Each rubber track of a crawler chassis is driven by one toothed wheel, bolted to a hub. It wears, and must be changed without opening the drive behind it.

- Track pitch 72 mm, 13 pitches a turn, 66 links in the track.
- The teeth push round steel bars of 20 mm diameter, whose centres run at 138 mm radius.
- The windows between bars are 48 mm long and 32 mm wide across the track. Guide horns stand 19 mm each side of the track's middle.
- Hub: centring diameter 139.8, with six M14 studs on a 175 circle. Everything further out on the hub is smaller than 139.8.
- Torque: 900 N m driving, 1,190 N m on the brake, both ways round.
- Sand and stones between teeth and bars.
- 400 a year.

A flat ring serves here, laser-cut from 20 mm C45, with a milled 140 mm bore and six 15.5 mm holes. It slides off outward over the hub once the track is slackened and taken off and the nuts are gone. With the track on, the guide horns stand in the teeth's way.

At 20 mm thick it has 6 mm of play each side in the track's windows and 9 mm to the horns, so a track that wanders does not jam.

Each tooth gap is a seat of 10.5 mm radius for bars of 10 mm radius. The close match spreads the brake's push of 1,190 / 0.138 = 8.6 kN, even if one tooth takes it all. From the seat the flanks open at 40 degrees, alike on both sides, so the bars leave freely in either direction. The tips end at 306 mm diameter and are rounded by 4 mm, so that they enter the windows without cutting rubber.

The teeth grind in sand, so they are induction-hardened to 50 HRC, which C45 allows.

The part in CadQuery (millimetres):

```python
"""Sprocket. A seat for one of the track's bars lies on +Y."""

import math
import cadquery as cq

PITCH = 72
BAR_D, BAR_PROUD = 20, 7
CORD_DEPTH = 14
TEETH = 13
SPROCKET_T = 20
SPROCKET_TIP_D = 306
SPROCKET_R = TEETH * PITCH / math.tau
TOOTH_SEAT_R, TOOTH_FLANK, TOOTH_TIP_R = 10.5, 40, 4
PILOT_D = 140
STUDS = 6
STUD_D = 14
STUD_CIRCLE = 175
METRIC = {
    8: (1.25, 9, 13, 5.3, 6.8, 16, 1.6),
    10: (1.5, 11, 16, 6.4, 8.4, 20, 2),
    12: (1.75, 13.5, 18, 7.5, 10.8, 24, 2.5),
    14: (2, 15.5, 21, 8.8, 12.8, 28, 2.5),
    16: (2, 17.5, 24, 10, 14.8, 30, 3),
    20: (2.5, 22, 30, 12.5, 18, 37, 3),
}
CLEAR = {d: row[1] for d, row in METRIC.items()}


def polar(radius, degrees, centre=(0, 0)):
    return centre[0] + radius * math.cos(math.radians(degrees)), centre[1] + radius * math.sin(math.radians(degrees))


def bolt_circle(diameter, count, turn=0):
    return [polar(diameter / 2, turn + 360 * k / count) for k in range(count)]


BAR_R = SPROCKET_R - CORD_DEPTH + BAR_D / 2 - BAR_PROUD
STUD_HOLES = bolt_circle(STUD_CIRCLE, STUDS)

seat = polar(TOOTH_SEAT_R, 90 + TOOTH_FLANK, (BAR_R, 0))
mouth = polar(3 * TOOTH_SEAT_R, TOOTH_FLANK, seat)
gap = (
    cq.Workplane("XY")
    .moveTo(*seat)
    .threePointArc((BAR_R - TOOTH_SEAT_R, 0), (seat[0], -seat[1]))
    .lineTo(mouth[0], -mouth[1])
    .lineTo(*mouth)
    .close()
    .extrude(SPROCKET_T, both=True)
)

sprocket = cq.Workplane("XY").circle(SPROCKET_TIP_D / 2).extrude(SPROCKET_T / 2, both=True)
for k in range(TEETH):
    sprocket = sprocket.cut(gap.rotate((0, 0, 0), (0, 0, 1), 90 + 360 * k / TEETH))

sprocket = (
    sprocket.edges("|Z")
    .filter(lambda e: math.hypot(e.Center().x, e.Center().y) > SPROCKET_TIP_D / 2 - 0.1)
    .fillet(TOOTH_TIP_R)
)

result = (
    sprocket.faces(">Z")
    .workplane(origin=(0, 0, 0))
    .hole(PILOT_D)
    .pushPoints(STUD_HOLES)
    .hole(CLEAR[STUD_D])
)
```
